- Removable back of a 600 wide, 1850 high console. It comes off with the cables in place.
- Datum: x from mid-width, heights from the floor, y back from the frame's front.
- Room: y 755 to 778, from 212 high upward.
- Ten brackets, set to the cover's width, have outer faces at x ±298.2 and sideways M4 screws at y 763, heights 245, 460, 800, 1300 and 1800. Height may differ by 3 mm either way.
- Exhaust: 250 m³/h from a duct 297 high inside, centred at x 0, height 630. A hood outside covers x ±243, heights 400 to 870.
- Breaker toggle at x −47, height 310, about 46 mm inside: a hand must work and padlock it.
- Cables leave at about 240 high: a 37 mm bundle at x 100, a 7 mm mains cord at x −15, spare exits at x −225 and −135.
- Welded to the cover's inside: two hooks at x ±140, which hang it on the frame's rear rail at height 936.5, and an M5 earth stud at x 225, height 330.
- 60 a year; wiped with alcohol.

The cover is one shallow pan of 1.5 mm DC01, 600 × 1635, laser cut, folded and powder coated once the hood, the hooks and the earth stud are on. The stud's thread and contact face stay free of powder. Before folding, all cut edges are brushed round by 0.2 to 0.5, because hands and cables touch them; the model draws them square and says so in a note.

- **Flanges.** Both sides and the top turn forward 21 mm. The side flanges stiffen the long edges and reach over the brackets with 0.3 mm of room for powder. Their ten slots, 10.5 × 4.5, stand upright and give each screw 3 mm up or down.
- **Lower edge.** It has no flange, because four notches, 55 high, open downward there. The cover can then be lifted away over cables that stay plugged in. Three are 24 wide; the one for the thick bundle is 110. The mains cord's notch is also lined with a nylon edging, 1 mm thick, so that the sheet can't cut the cord; 22 mm stay free for it. The edging is a bought, self-adhesive strip for 1.5 mm sheet, 125 long, and goes on after the coating. It stands 1 mm out of the cover's face, to y 778, just within the room. The model leaves it out, as a part of its own.
- **Exhaust window.** It measures 430 × 270 and lies inside both duct and hood. Air passes at 0.069 / (0.43 × 0.27) = 0.6 m/s.
- **Breaker window.** 90 × 60 lets fingers and a padlock reach the toggle.

There is also a 50 × 170 window at x 215, 1500 high.

The model, in CadQuery:

```python
"""Rear cover. y = 0 is its outer face, 777 behind the frame's front; z = 0 is its lower edge, 215 above the floor.
The cut edges are brushed round by 0.2 to 0.5 before folding; they are drawn square."""

import cadquery as cq

SIDES = (-1, 1)
CLEARANCE = 4.5  # for M4
WIDTH, DEPTH, HEIGHT = 600, 750, 1850
HALF = WIDTH / 2
SKIN = 1.5  # covers
PLINTH_TOP = 170
SCATTER = 3  # the brackets may stand so much too high or too low
REAR_FACE, REAR_FLANGE, REAR_LOW = 777, 21, 215
ANGLE_Z = (245, 460, 800, 1300, 1800)
ANGLE_HOLE = 13
TRUNK_X, CORD_NOTCH = 100, (-15, 24)  # a bought nylon edging, 1 thick, lines the mains cord's notch
NOTCHES, NOTCH_HIGH, NOTCH_R = ((-225, 24), (-135, 24), CORD_NOTCH, (TRUNK_X, 110)), 55, 10  # x, wide
REAR_WINDOW = (215, 1500, 50, 170)  # x, z, wide, high
EXHAUST_WINDOW = (430, 270, 10)  # it lies inside the exhaust duct
BREAKER_WINDOW = (90, 60, 10)  # a hand works and padlocks the main breaker through it
FAN_PANEL_AT = (0, 630)  # x, z
POWER_BOX = (250, 260, 140)  # wide, high, deep
POWER_BOX_AT = (-143, PLINTH_TOP + POWER_BOX[1] / 2)  # x, z
BREAKER_AT = (POWER_BOX_AT[0] + 96, POWER_BOX_AT[1] + 10)
CORNER_GAP = 0.4


def window(x, z, wide, high, r):
    """Cutter for a rounded window in the sheet; z is the product's."""
    return (
        cq.Workplane("XZ", origin=(x, 0, z - REAR_LOW))
        .rect(wide, high)
        .extrude(SKIN)
        .edges("|Y")
        .fillet(r)
    )


high = HEIGHT - REAR_LOW
zone = 2 * SKIN  # outside radius of the folds
fold_z = high - zone

# Sheet with its side flanges
inside = (
    cq.Workplane("XY", origin=(0, -SKIN - REAR_FLANGE / 2, 0))
    .rect(WIDTH - 2 * SKIN, REAR_FLANGE)
    .extrude(fold_z)
    .edges("|Z and >Y")
    .fillet(SKIN)
)
cover = (
    cq.Workplane("XY", origin=(0, -REAR_FLANGE / 2, 0))
    .rect(WIDTH, REAR_FLANGE)
    .extrude(fold_z)
    .edges("|Z and >Y")
    .fillet(zone)
    .cut(inside)
)

# Top flange
top = (
    cq.Workplane("YZ")
    .moveTo(0, fold_z - 1)
    .lineTo(0, fold_z)
    .tangentArcPoint((-zone, high), relative=False)
    .lineTo(-REAR_FLANGE, high)
    .lineTo(-REAR_FLANGE, high - SKIN)
    .lineTo(-zone, high - SKIN)
    .tangentArcPoint((-SKIN, fold_z), relative=False)
    .lineTo(-SKIN, fold_z - 1)
    .close()
    .extrude(HALF - zone, both=True)
)

# Above the folds the flanges run on into the corners
flange_y = -(REAR_FLANGE + zone) / 2
top_ends = (
    cq.Workplane("XY", origin=(0, flange_y, high - SKIN))
    .rect(WIDTH, REAR_FLANGE - zone)
    .extrude(SKIN)
)
side_ends = (
    cq.Workplane("XY", origin=(0, flange_y, fold_z))
    .pushPoints([(s * (HALF - SKIN / 2), 0) for s in SIDES])
    .rect(SKIN, REAR_FLANGE - zone)
    .extrude(zone - SKIN - CORNER_GAP)
)
cover = cover.union(top).union(top_ends).union(side_ends)

# Notches and windows
for x, wide in NOTCHES:
    cover = cover.cut(window(x, REAR_LOW, wide, 2 * NOTCH_HIGH, NOTCH_R))
cover = (
    cover.cut(window(*REAR_WINDOW, 5))
    .cut(window(*FAN_PANEL_AT, *EXHAUST_WINDOW))
    .cut(window(*BREAKER_AT, *BREAKER_WINDOW))
)

# Upright screw slots through both side flanges
slots = (
    cq.Workplane("YZ")
    .pushPoints([(DEPTH + ANGLE_HOLE - REAR_FACE, z - REAR_LOW) for z in ANGLE_Z])
    .slot2D(CLEARANCE + 2 * SCATTER, CLEARANCE, 90)
    .extrude(WIDTH, both=True)
)
result = cover.cut(slots)
```
